The output shaft of a micro servo needs its upper bearing, which enters from below into a 6.4 mm seat in a glass-filled plastic cover. With the seat's mouth near z = 0, the seat runs up to a shoulder at z = 2.9, above which an O-ring lies. The shaft's ground journal is 4.97 mm; below z = 1.2 it has a 5.2 mm step. The gear under it comes to 0.1 mm below z = 0, and a stop lug on that gear sweeps past at 3.3 mm radius. At stall the shaft pushes sideways with 104 N. It swings up to 220° at 100 rpm, in grease. Make 100,000 a year.

The motion is slow and greased, so a plain brass bush is enough and costs far less than a ball bearing. Free-cutting C360 is turned, knurled, counterbored, reamed and parted off in one holding, which keeps bore and outside concentric.

The bore is 5 mm, giving 0.03 mm of play. A 5.4 mm counterbore, 1.3 mm deep, clears the shaft's step and leaves 1.5 mm of bearing length. Pressure is 104 / (4.97 × 1.5) = 14 MPa, which greased brass takes at this speed.

The outside is 6.46 mm, 0.06 mm tight in the plastic, and the knurl keeps it from turning. It still passes 0.07 mm inside the lug. The bush is 2.9 mm long, so its flat top meets the shoulder and closes the O-ring's groove from below. A 0.3 mm taper leads it into the seat.

The part in build123d (millimetres):

```python
"""Output bush. The output's upper bearing; its top shuts the O-ring's gland. The knurl on its outside is drawn smooth"""

from build123d import *

KNURL_PRESS = 0.06
CHAMFER, LEAD_IN = 0.1, 0.3
LUG_H = 1.3
BUSH_BORE, BUSH_SEAT_D, BUSH_L = 5, 6.4, 2.9
STEP_ROOM_D = 5.4

outer_r, bore_r, room_r = (BUSH_SEAT_D + KNURL_PRESS) / 2, BUSH_BORE / 2, STEP_ROOM_D / 2
with BuildPart() as bush:
    with BuildSketch(Plane.XZ):
        Polygon((room_r + CHAMFER, 0), (outer_r, 0), (outer_r, BUSH_L - LEAD_IN), (outer_r - CHAMFER, BUSH_L), (bore_r, BUSH_L),
                (bore_r, LUG_H + CHAMFER), (room_r, LUG_H), (room_r, CHAMFER), align=None)
    revolve(axis=Axis.Z)

result = bush.part
```
